This body section of a clarinet carries the right hand's holes and keys. Heights (mm) run up from its lower shoulder, angles (degrees) from the front, anticlockwise seen from above.

- Upper shoulder at 239.5: receives a corked tenon, 21.5 across, 16 long, bore 14.6; wears a ring, bore 29, length 7.
- Below: enters a socket 27.2 across, 20.3 deep, bore 21.
- Pads (angle/height/hole): −56/19/12.5, 52/58/10.5, −56/91/12, 100/119.5/11, −128/194.5/8, 0/217.5/7. Their cups are 17.5 across, the last two 12.5.
- Finger rings: 0/153/9, 0/176.5/8, 0/202.5/8. The rings are 12.8, 11.8 and 11.8 inside, and 1.8 wide.
- Posts, threaded 2.5 × 0.7, 3.8 long, seated 14.5 from the axis (lowest 15.2), pulling 10 N: 3/13.5, 3/52.5, 3/140.5, 17/86.5, 17/131, 34/97.5, 34/220, −49/148, −49/221, −73/162.5, −73/193.5, 43/171.5, 43/179, 75/171.5, 75/179.
- Lock screws: 3/17.85, 34/215.65, −49/152.35, −49/216.65; 3/55.8, offset 2.8 clockwise.
- Spring hooks need room down to 13.8 from the axis: 3/74.5, −73/171.5.
- Thumb-rest screws: 150/207.5, 210/207.5.
- Wet breath inside; 4,000 yearly.

The section must hold screws, give the holes depth and stay airtight, so I turn it from rosewood. The bore is reamed at 14.6 mm and opens over the last 118 mm, slowly to 17.6 mm and then faster to 21 mm.

The outside is 29.5 mm, swelling to 31.8 mm at the lower shoulder. The lower tenon is 27 mm over two 3 mm lips, with a 1.1 mm groove between them for cork. The upper socket is 21.7 mm, so both joints have 0.2 mm for swelling.

Each pad closes on a flat crown, 0.75 mm wide round its hole, with a groove outside it that clears the cup. Finger holes get a 1.5 mm rim and a groove 1.6 mm deep, in which the ring can sink. Crown, groove and hole are cut at one setting, so they stay square to each other.

Post holes are 5.6 mm deep under flat spot faces. The two lowest, at 13.5 and 52.5, each leave about 0.75 mm of wood over the flaring bore, so their drill must end flat.

The part in CadQuery (millimetres):

```python
"""Lower joint, built with its lower shoulder at y = 0. Each y in the tables below counts from the bell's rim instead, 107.5 lower."""

from math import cos, floor, radians, sin, sqrt
import cadquery as cq

LOWER_Y = 107.5
UPPER_Y = 347
LOWER_LENGTH = UPPER_Y - LOWER_Y
BODY_R = 14.75
BORE_D = 14.6
KNEE_D = 17.6
END_BORE_D = 21
FLARE_LENGTH, KNEE_LENGTH = 118, 34  # the bore opens slowly past the lowest holes, then faster into the bell
BELL_TENON_D, BELL_TENON_LENGTH = 27, 20
MIDDLE_TENON_D, MIDDLE_TENON_LENGTH = 21.5, 16
SOCKET_PLAY = 0.2
SOCKET_GAP = 0.3
CORK_GROOVE = 1.1
TENON_LIP = 3
MIDDLE_RING_BORE, MIDDLE_RING_LENGTH = 29, 7
FERRULE_PRESS = 0.08
PAD_RIM, SEAT_GROOVE, WIDE_GROOVE, SEAT_DEPTH, CHIMNEY_RIM, CHIMNEY_DEPTH = 0.75, 2.5, 3, 0.6, 1.5, 1.6
POST_SEAT, SWELL, SPOT_D, WIDE_SPOT_D = 14.5, 0.7, 5, 6  # the end post stands where the body swells
SHANK_D = 2.5
SHANK_PITCH = 0.7
SHANK_TAPPED = 4.5
SHANK_HOLE = 5.6
LONG_SPAN = 31
LOCK_OFFSET = 4.35
LOCK_PILOT = 1.6
LOCK_DEPTH = 5
NEEDLE_REACH = 22
HOOK_FLOOR = 13.8
REST_Y = 315
REST_SCREW_ANGLE = 30


def radial(angle, y, r, side=0):
    """A workplane whose z points out of the body."""
    frame = cq.Location((0, 0, 0), (0, 1, 0), angle) * cq.Location((side, y - LOWER_Y, r))
    return cq.Workplane(cq.Plane(frame))


def pad_hole(angle, y, d):
    """Angle, y, diameter, crown, groove and depth."""
    return angle, y, d, d + 2 * PAD_RIM, WIDE_GROOVE if d > 9 else SEAT_GROOVE, SEAT_DEPTH


def chimney(y, d):
    return 0, y, d, d + 2 * CHIMNEY_RIM, WIDE_GROOVE, CHIMNEY_DEPTH


def crown_r(crown):
    """How far a hole's flat crown lies from the bore's axis."""
    return floor(10 * sqrt(BODY_R**2 - crown**2 / 4)) / 10


CHIMNEYS = [chimney(310, 8), chimney(284, 8), chimney(260.5, 9)]
STUB_ANGLE, LEVER_POST_ANGLE = 43, 75
RING_ANGLE, LONG_KEY_ANGLE, DOUBLE_POST_Y = -49, 3, 248

# Angle and y
POSTS = [
    (-73, 270),  # B sliver key
    (-73, 270 + LONG_SPAN),
    (LEVER_POST_ANGLE, 286.5),  # Left F-sharp lever
    (STUB_ANGLE, 286.5),
    (LEVER_POST_ANGLE, 279),  # Left E lever
    (STUB_ANGLE, 279),
    (34, 205),  # Left F lever
    (LONG_KEY_ANGLE, DOUBLE_POST_Y),  # F-sharp key and E key
    (17, 194),  # A-flat key and F key
    (17, 238.5),
]

# Angle, y, seat, and where the lock screw stands, in degrees from +y
LOCKED_POSTS = [
    (34, 327.5, POST_SEAT, 180),  # Left F lever
    (RING_ANGLE, 255.5, POST_SEAT, 0),  # Three-ring key
    (RING_ANGLE, 328.5, POST_SEAT, 180),
    (LONG_KEY_ANGLE, 160, POST_SEAT, 40),  # F-sharp key
    (LONG_KEY_ANGLE, 121, POST_SEAT + SWELL, 0),  # E key
]

TONE_HOLES = [
    pad_hole(-128, 302, 8),  # B sliver key
    pad_hole(0, 325, 7),  # Three-ring key
    pad_hole(52, 165.5, 10.5),  # F-sharp key
    pad_hole(-56, 126.5, 12.5),  # E key
    pad_hole(100, 227, 11),  # A-flat key
    pad_hole(-56, 198.5, 12),  # F key
    *CHIMNEYS,
]


def post_plunges(angle, y, spot, z):
    """The seat, pilot and thread of a post."""
    return [
        (angle, y, 0, spot, z),
        (angle, y, 0, SHANK_D - SHANK_PITCH, z - SHANK_HOLE),
        (angle, y, 0, SHANK_D, z - SHANK_TAPPED),
    ]


# Each plunge: angle, y, side, diameter, and the height of its floor
PLUNGES = [(angle, y, 0, d, 3) for angle, y, d, *_ in TONE_HOLES]
for angle, y in POSTS:
    PLUNGES += post_plunges(angle, y, SPOT_D, POST_SEAT)
for angle, y, z, lock in LOCKED_POSTS:
    PLUNGES += post_plunges(angle, y, WIDE_SPOT_D, z)
    side = -LOCK_OFFSET * sin(radians(lock))
    screw_y = y + LOCK_OFFSET * cos(radians(lock))
    PLUNGES += [(angle, screw_y, side, SPOT_D, z), (angle, screw_y, side, LOCK_PILOT, z - LOCK_DEPTH)]
# the spring hooks of the B sliver key and the F-sharp key hang low
PLUNGES += [
    (-73, 270 + LONG_SPAN - NEEDLE_REACH, 0, WIDE_SPOT_D, HOOK_FLOOR),
    (LONG_KEY_ANGLE, 160 + NEEDLE_REACH, 0, WIDE_SPOT_D, HOOK_FLOOR),
]
PLUNGES += [(180 + way * REST_SCREW_ANGLE, REST_Y, 0, 1.4, 10) for way in (-1, 1)]

tenon_r = BELL_TENON_D / 2
cork_r = tenon_r - CORK_GROOVE
ring_r = (MIDDLE_RING_BORE + FERRULE_PRESS) / 2
socket_r = (MIDDLE_TENON_D + SOCKET_PLAY) / 2
socket_floor = LOWER_LENGTH - MIDDLE_TENON_LENGTH - SOCKET_GAP

bell_tenon = [
    (tenon_r - 0.4, -BELL_TENON_LENGTH),
    (tenon_r, 0.4 - BELL_TENON_LENGTH),
    (tenon_r, TENON_LIP - BELL_TENON_LENGTH),
    (cork_r, TENON_LIP - BELL_TENON_LENGTH),
    (cork_r, -TENON_LIP),
    (tenon_r, -TENON_LIP),
    (tenon_r, 0),
]
ring_seat = [
    (ring_r, LOWER_LENGTH - MIDDLE_RING_LENGTH),
    (ring_r, LOWER_LENGTH - 0.8),
    (ring_r - 0.3, LOWER_LENGTH),
]
socket = [
    (socket_r + 0.4, LOWER_LENGTH),
    (socket_r, LOWER_LENGTH - 0.4),
    (socket_r, socket_floor),
    (BORE_D / 2, socket_floor),
]
flare = [
    (BORE_D / 2, FLARE_LENGTH - BELL_TENON_LENGTH),
    (KNEE_D / 2, KNEE_LENGTH - BELL_TENON_LENGTH),
    (END_BORE_D / 2, -BELL_TENON_LENGTH),
]

body = (
    cq.Workplane("XY")
    .polyline([*bell_tenon, (15.9, 0)])
    .radiusArc((BODY_R, 65), 1900)
    .lineTo(BODY_R, LOWER_LENGTH - MIDDLE_RING_LENGTH)
    .polyline([*ring_seat, *socket, *flare], includeCurrent=True)
    .close()
    .revolve(360, (0, 0, 0), (0, 1, 0))
)

# Flat crowns, each with a groove around it
for angle, y, d, crown, groove, depth in TONE_HOLES:
    groove_floor = radial(angle, y, crown_r(crown) - depth)
    island = groove_floor.circle(crown / 2).extrude(depth)
    seat = groove_floor.circle(crown / 2 + groove).extrude(depth + 5)
    body = body.cut(seat.cut(island))

for angle, y, side, d, z in PLUNGES:
    body = body.cut(radial(angle, y, z, side).circle(d / 2).extrude(BODY_R))

result = body
```
